A drone stands on two main legs and a small tail wheel, and this part holds that wheel to the pod. Take the wheel's axle as datum. The wheel is 96 mm across and turns on a shoulder screw with an M6 thread, 11 mm long; the wheel's middle is 20 mm from the face that the shoulder bears on.

The pod offers a flat upright face in line with that one, with two M4 threads 140 and 166 mm from the axle, on a line that leans 15 degrees forward from vertical. On the way up the part passes a slot in the pod's skin, 38 mm long and 9 wide. A hard landing gives 115 N upward and 58 N sideways at the ground. The part gets wet and dirty. Make 60 a year.

Every interface lies in one plane, so a flat plate does the whole job: 6 mm 6061-T6, laser-cut, with one tapped hole, then painted. It passes the 9 mm slot with room to spare.

Sideways load decides the thickness. At the lower screw it makes 58 × (140 + 48) = 10.9 N m, and the wheel's offset of 23 mm adds 115 × 23 = 2.6 N m. Across the hole 21.6 mm of width remain, so the stress is 13,500 / 130 = 104 MPa, against a yield of about 240.

The outline follows that moment. It is 16 mm wide at the axle and 28 mm at the upper screw, with straight flanks between the two round ends. The M6 thread runs through the full 6 mm, and the axle's end stands out far enough for a thin lock nut. The two upper holes are 4.5 mm, for M4.

The part in CadQuery (millimetres):

```python
"""Tail strut, laid flat: x runs up it from the wheel's axle, and z = 0 is the face toward the wheel."""

import math
import cadquery as cq

CLEAR = {2.5: 2.9, 3: 3.4, 4: 4.5, 5: 5.5}  # clearance holes
STRUT_T = 6
STRUT_SCREWS = (140, 166)
STRUT_RADII = (8, 14)


def lobes(r0, x1, r1):
    """The outline that is drawn taut round a circle at the origin and one at (x1, 0)."""
    a = math.acos((r0 - r1) / x1)
    c, s = math.cos(a), math.sin(a)
    return (
        cq.Workplane("XY")
        .moveTo(r0 * c, r0 * s)
        .threePointArc((-r0, 0), (r0 * c, -r0 * s))
        .lineTo(x1 + r1 * c, -r1 * s)
        .threePointArc((x1 + r1, 0), (x1 + r1 * c, r1 * s))
        .close()
    )


strut = (
    lobes(STRUT_RADII[0], STRUT_SCREWS[1], STRUT_RADII[1])
    .pushPoints([(0, 0)])
    .circle(3)                                                                          # M6
    .pushPoints([(x, 0) for x in STRUT_SCREWS])
    .circle(CLEAR[4] / 2)
    .extrude(STRUT_T)
)

result = strut
```
